To tension and track a conveyor belt, a screw on each side pushes the tail roller's bearing plate along the frame. The plate is 7.9 mm thick and lies flat on the aluminium side rail. This piece holds the M6 jack screw, which must meet the plate's end squarely. It is fixed to the rail's outer face by two M5 screws, 32 mm apart across the push and equally far from the jack screw. Behind the block the screw, 40 mm long, runs on over a steel stand 3 mm thick, which lies on the same face of the rail. It takes 500 N. 600 a year.

A piece of 12 mm square bar, 46 mm long, is enough: two 5.5 mm holes at 16 mm either side of the middle, and an M6 thread through the middle at right angles to them.

The thread's height is a compromise. Centred on the plate it would lie 4 mm above the rail and leave only 1 mm of metal under the thread. At 6.5 mm there are 3.5 mm below and 2.5 above, and the screw's chamfered end still covers nearly 4 mm of the plate's edge. The stand sets a limit too: at 6.5 mm the screw clears it by about 0.5 mm, and centred on the plate it would run into it. The 12 mm width gives two diameters of thread.

The two M5 screws clamp with roughly 5 kN each; at a friction of 0.15 that resists 1.5 kN, three times the push. 6061-T6 bar is sawn, drilled and tapped in a jig, then anodised.

CAD program (CadQuery, mm):

```python
"""Jack block."""

import cadquery as cq

CLEAR = {3: 3.4, 4: 4.5, 5: 5.5, 6: 6.6, 8: 9, 12: 13.5, 16: 17.5}
RAIL_ROWS = (-16, 16)
JACK_SIDE = 12
JACK_LENGTH = 46
JACK_AXIS = 6.5

result = (
    cq.Workplane("XY")
    .box(JACK_SIDE, JACK_LENGTH, JACK_SIDE, centered=(True, True, False))
    .cut(
        cq.Workplane("XY")
        .pushPoints([(0, v) for v in RAIL_ROWS])
        .circle(CLEAR[5] / 2)
        .extrude(JACK_SIDE)
    )
    .cut(
        cq.Workplane("YZ", origin=(-JACK_SIDE / 2, 0, JACK_AXIS))
        .circle(6 / 2)
        .extrude(JACK_SIDE)
    )
)
```
